Between the shoulders of an instrument housing, 221 mm apart with undersides 371.5 mm above the base plate, a deck at 353 mm carries a removable wet chamber and the lid's hinges, and keeps spills from the electrics below. From the centreline and the housing's front, it reaches from a riser at 70.5 mm to the rear face at 325 mm; the chamber, 158 x 204 mm, hangs through it centred at 195 mm, by a rim of 199 x 233 mm with M4 screws at (±80, 85 and 305), and with the chamber out a hand must reach the electrics. The lid's gasket lands 102 to 106 mm from the centreline; on the rear face, at 336.5 mm height, come M6 hinge screws at ±47 and ±83 mm and a central lid stop 8 wide and 14 high, both held by a tapped steel bar, 20 high and 8 thick, welded in behind that face, hinge leaves reach down to 324.5 mm with 3 N m each, and a rear panel ends at 323 mm. Wiped with ethanol; 300 a year.

A spill must find no way down, yet the same deck has to open for service. It is made of 1.5 mm DC01, lasered, bent, welded in and painted white.

The hatch is 188 x 207 mm. Lengthways it clears the chamber by 1.5 mm at each end; across it is 30 mm wider than the chamber, for the hand. The rim still covers its long edges by 5.5 mm. Beside the rim a flat strip 9 mm wide is left before the bend, enough for the lid's 4 mm gasket.

Both sides turn up and end under the shoulders, which closes the hollow there. The inside bends are 2 mm. The bend reliefs at the two rear corners are 1.5 mm wide through the floor and 3.5 mm wide in the rear face; left open, they would let a spill run through to the electrics. Both are filled with weld once the deck is in the housing, and ground flush before painting. The chamber's screws get 5.4 mm holes for pressed-in nuts with closed ends, so no thread is a leak path.

At the rear an apron hangs down 35 mm. It backs the whole hinge leaf and overlaps the rear panel by 5 mm. Its slot leaves 0.3 mm round the lid stop. The model still lacks the tapped steel bar behind the apron.

CAD program (build123d, mm):

```python
"""Deck. The floor between the shoulders, with their inner walls and the apron for the hinges."""

from math import cos, radians, sin, tan
from build123d import *

T = 1.5
BEND = 2
BEND_OUT = BEND + T
WIDTH, DEPTH, BASE_T = 260, 325, 8
CREASE, STEP, DECK, SHOULDER = 154, 327, 353, 373
SLOPE, RISER, NOTCH_W, NOSE_R, COVE_R = 12, 69, 221, 20, 4
SLOPE_L = (STEP - CREASE) / cos(radians(SLOPE))
LIP = 14
APRON = 35
TRAY_L = 204
HATCH = (188, TRAY_L + 3)
LID_GAP = 3
LID_L = DEPTH - RISER
HINGE_X = 65
HINGE_PITCH = 36
STOP_H = 14
SHAFT_Y = 195
CLEAR = {3: 3.4, 4: 4.5, 5: 5.5, 6: 6.6, 8: 8.2, 10: 10.5}
CLINCH = {3: 4.2, 4: 5.4}  # holes for self-clinching nuts and standoffs
UP, DOWN = (Align.CENTER, Align.CENTER, Align.MIN), (Align.CENTER, Align.CENTER, Align.MAX)


def pairs(*points):
    """Each point and its mirror image across x = 0."""
    return [(side * x, *rest) for x, *rest in points for side in (-1, 1)]


def grid(width, length, x=0, y=0):
    """The four corners of a rectangle about (x, y)."""
    return [(x + u * width / 2, y + v * length / 2) for v in (-1, 1) for u in (-1, 1)]


TRAY_SCREWS = grid(160, 220)
HINGE_SCREWS = [x for x, in pairs((HINGE_X - HINGE_PITCH / 2,), (HINGE_X + HINGE_PITCH / 2,))]
PROFILE = [(0, 0), (0, CREASE), (SLOPE_L * sin(radians(SLOPE)), STEP), (RISER, STEP), (RISER, SHOULDER), (DEPTH, SHOULDER)]
PROFILE_R = [BEND_OUT, BEND_OUT, COVE_R, NOSE_R]


def rounded(points, radii):
    """A line through the points, with a radius at each corner."""
    points = [Vector(point) for point in points]
    start = points[0]
    with BuildLine() as line:
        for before, corner, after, radius in zip(points, points[1:], points[2:], radii):
            into, out = (corner - before).normalized(), (after - corner).normalized()
            setback = radius * tan(radians(into.get_angle(out) / 2))
            Line(start, corner - into * setback)
            start = corner + out * setback
            TangentArc(corner - into * setback, start, tangent=into)
        Line(start, points[-1])
    return line.wire()


def bent(points, radii=(BEND_OUT, BEND_OUT), thick=T):
    """Section of bent sheet; the metal lies to the right of the line."""
    with BuildSketch() as section:
        with BuildLine():
            add(rounded(points, radii))
            offset(amount=thick, side=Side.RIGHT)
        make_face()
    return section.sketch


def within(points, radii, *corners):
    """The room inside a bent sheet, closed over the given corners."""
    with BuildSketch() as room:
        with BuildLine():
            add(rounded(points, radii))
            Polyline(points[-1], *corners, points[0])
        make_face()
        add(bent(points, radii), mode=Mode.SUBTRACT)
    return room.sketch


def holes(places, d, depth=2 * T):
    """Holes in the open part; each goes down its place's z."""
    with Locations(*places):
        Cylinder(d / 2, depth, align=DOWN, mode=Mode.SUBTRACT)


def rearward(x, y, z):
    """A place whose z points to the rear and whose x points up."""
    return Location(Plane((x, y, z), (0, 0, 1), (0, 1, 0)))


def hinge_holes(y, z):
    """For the hinges' screws and the lid stop, in a rear wall of the open part."""
    holes([rearward(x, y, z) for x in HINGE_SCREWS], CLEAR[6])
    with Locations(rearward(0, y, z)):
        Box(STOP_H + 0.6, BASE_T + 0.6, T, align=DOWN, mode=Mode.SUBTRACT)


half, flat = NOTCH_W / 2, NOTCH_W / 2 - BEND
with BuildPart() as walls:
    with BuildSketch(Plane.XZ.offset(T - DEPTH)):
        add(bent([(-half, SHOULDER - T), (-half, DECK), (half, DECK), (half, SHOULDER - T)], [BEND, BEND]))
    extrude(amount=LID_L - 2 * T)
    with BuildSketch(Plane.YZ):
        add(within(PROFILE, PROFILE_R, (DEPTH, 0)))
    extrude(amount=WIDTH, both=True, mode=Mode.INTERSECT)
    with Locations((0, DEPTH, DECK)):
        Box(2 * (flat - T), 2 * (BEND_OUT + T), 2 * T, mode=Mode.SUBTRACT)  # for the rear bend; weld fills the reliefs at its ends
with BuildPart() as deck:
    with BuildSketch(Plane.YZ):
        add(bent([(DEPTH - LIP, DECK), (DEPTH, DECK), (DEPTH, DECK - APRON)]))
    extrude(amount=flat - T, both=True)
    with Locations((0, DEPTH - T / 2, DECK - APRON)):
        Box(NOTCH_W, T, APRON - BEND_OUT - T, align=UP)
    with Locations(*pairs((half - BEND_OUT / 2, DEPTH - T / 2, DECK))):
        Box(BEND_OUT, T, BEND_OUT + T, align=DOWN)  # weld in the reliefs, flush with the rear face
    add(walls.part)
    with BuildSketch(Plane.XY.offset(DECK)), Locations((0, SHAFT_Y)):
        RectangleRounded(*HATCH, 3)
    extrude(amount=-T, mode=Mode.SUBTRACT)
    holes([(x, SHAFT_Y + y, DECK) for x, y in TRAY_SCREWS], CLINCH[4])
    hinge_holes(DEPTH, DECK + (LID_GAP - HINGE_PITCH) / 2)

result = deck.part
```
